One cap per robot, 20,000 a year, closes the motor housing of a pool cleaner against water at 2.5 m and lets the 8 mm shaft out through two 8 x 22 x 7 seals. Taking the shaft's axis and the housing's rim as datum, the mouth is centred 13 mm above the shaft, 116 mm in bore to a depth of 3.6 mm and 112 beyond, with a 112 x 2.5 O-ring and six 3.5 mm screws on a 129 mm circle; inside, the motor's 25 mm pilot, which reaches 2.8 mm out past the rim, needs guiding and a spring ring 25 to 35 mm across pushes outward with 60 N. A circuit board also has to be held 9.9 mm inside the rim by two 2.9 mm screws, 47 mm above the shaft and 22 mm either side, and outside a water duct of 81 mm bore is fixed by 3.5 mm screws 49.5 mm either side of the shaft, 14 mm out.

Water pressure presses the cap on with about 0.025 × 9,850 mm² = 246 N, more than the spring's 60 N, so the six screws mainly hold it out of the water.

It is a 3 mm disc, 122 mm across, with an ear at each screw. Clamped all round it would see about 6.5 MPa, but six screws don't clamp it so well. As a plain disc resting freely on the edge of the 116 mm mouth it sees about 1.26 × 0.025 × 58² / 3² = 12 MPa, which still suits glass-filled polypropylene; that also stands chlorine.

A spigot 7 mm deep enters the mouth. Its first part is 112 mm across, so the O-ring is squeezed into a 2 mm gap, a fifth of its thickness. Further in, the spigot is smaller and tapered to lead into the bore.

On the shaft's axis, 13 mm below the disc's centre, a boss 29.4 mm across holds both seals, pushed in from the dry side against a lip. Its mouth is bored 25.2 mm to guide the pilot. Two posts carry the board inside, so it comes off with the cap. A low ring and two bosses locate the duct outside. All of it draws along the shaft, in a two-plate mould.

CAD program (CadQuery, mm):

```python
"""Can cap."""

import math
import cadquery as cq

DRAFT = 0.6  # degrees, on bosses, ribs and pockets
BOTH = (-1, 1)
WALL = 3
MOTOR_L = 90
PILOT_D = 25
PILOT_L = 4.5
SEAL_D, SEAL_W, SEALS = 22, 7, 2  # two shaft seals 8 x 22 x 7, with grease packed between them
WAVE_H = 1.2
SHIM_T = 0.5
CAN_R = 56
CAN_RISE = 13
CAN_SCREWS, CAN_SCREW_R, CAN_SPIGOT = 6, CAN_R + 8.5, 3.3
CAN_END = (MOTOR_L + WAVE_H + SHIM_T) / 2
CAN_FACE = CAN_END + WALL
SEAL_Z = CAN_END + PILOT_L + 0.2
SEAL_TOP = SEAL_Z + SEALS * SEAL_W
DUCT_SCREW_X, DUCT_EAR = 49.5, CAN_FACE + 11
INTAKE_R = 40.5
BOARD_AT, BOARD_HOLE = (0, 52, -36), (22, -5)


def slope(angle):
    return math.tan(math.radians(angle))


def pilot(screw_d):
    """The mouth of the hole for a thread-forming screw."""
    return round(0.8 * screw_d + 0.1, 1)


def turned(*profile):
    """A profile of (radius, height) points, revolved."""
    return cq.Workplane("XZ").polyline(profile).close().revolve(360, (0, 0, 0), (0, 1, 0))


def post(origin, way, d, length, draft=DRAFT):
    """A round boss or core pin, d across at its origin; it narrows along its way."""
    return cq.Solid.makeCone(d / 2, d / 2 - length * slope(draft), length, cq.Vector(*origin), cq.Vector(*way))


def can_nose():
    """What stands on the cap's outer face: the seals' boss, a spigot for the duct, and two screw bosses."""
    z, top = CAN_FACE - 0.3, CAN_FACE + CAN_SPIGOT
    return [
        post((0, 0, z), (0, 0, 1), SEAL_D + 7.4, SEAL_TOP + 2.5 - z),
        turned((INTAKE_R - 2.3, z), (INTAKE_R - 0.1, z), (INTAKE_R - 0.15, top - 0.6), (INTAKE_R - 0.7, top), (INTAKE_R - 2.2, top)),
        *[post((s * DUCT_SCREW_X, 0, z), (0, 0, 1), 7.8, DUCT_EAR - z) for s in BOTH],
    ]


def can_nose_holes():
    """The motor's pilot, the seat of two 8 x 22 x 7 shaft seals, and the pilots of the duct's screws.

    The seals go in from the dry side, and are shut in between a lip and the motor."""
    end, top, pilot_r, seal_r = CAN_END, SEAL_TOP, PILOT_D / 2 + 0.1, SEAL_D / 2
    motor = [(0, end - 1), (pilot_r + 0.5, end - 1), (pilot_r + 0.5, end), (pilot_r, end + 0.5), (pilot_r, SEAL_Z)]
    seal = [(seal_r + 0.5, SEAL_Z), (seal_r + 0.07, SEAL_Z + 0.8), (seal_r - 0.07, top), (7, top), (7.1, top + 3), (0, top + 3)]
    return [turned(*motor, *seal), *[post((s * DUCT_SCREW_X, 0, DUCT_EAR), (0, 0, -1), pilot(3.5), 11) for s in BOTH]]


def make_can_cap():
    """Drawn outside up. The shaft's axis is Z, Y points up in the robot, and the housing's rim lies at Z = CAN_END, 45.85."""
    end, r = CAN_END, CAN_R
    board_bosses = [(s * BOARD_HOLE[0], BOARD_AT[1] + BOARD_HOLE[1], -BOARD_AT[2]) for s in BOTH]
    cap = (
        cq.Workplane("XY", origin=(0, CAN_RISE, end))
        .circle(r + 5)
        .extrude(WALL)
        .polarArray(CAN_SCREW_R - 3, 0, 360, CAN_SCREWS)
        .slot2D(6 + 9, 9)
        .extrude(WALL)
        .polarArray(CAN_SCREW_R, 0, 360, CAN_SCREWS)
        .circle(1.95)
        .cutThruAll()
    )
    rim = turned((r - 2.6, end), (r, end), (r - 0.04, end - 3.2), (r - 0.5, end - 3.6), (r - 0.55, end - 6.3), (r - 1.1, end - 7), (r - 2.5, end - 7))
    cap = cap.union(rim.translate((0, CAN_RISE, 0)))
    for boss in can_nose():
        cap = cap.union(boss)
    for p in board_bosses:
        cap = cap.union(post(p, (0, 0, 1), 6, end - p[2], -DRAFT))
    for hole in can_nose_holes():
        cap = cap.cut(hole)
    for p in board_bosses:
        cap = cap.cut(post(p, (0, 0, 1), pilot(2.9), end - p[2]))
    return cap


result = make_can_cap()
```
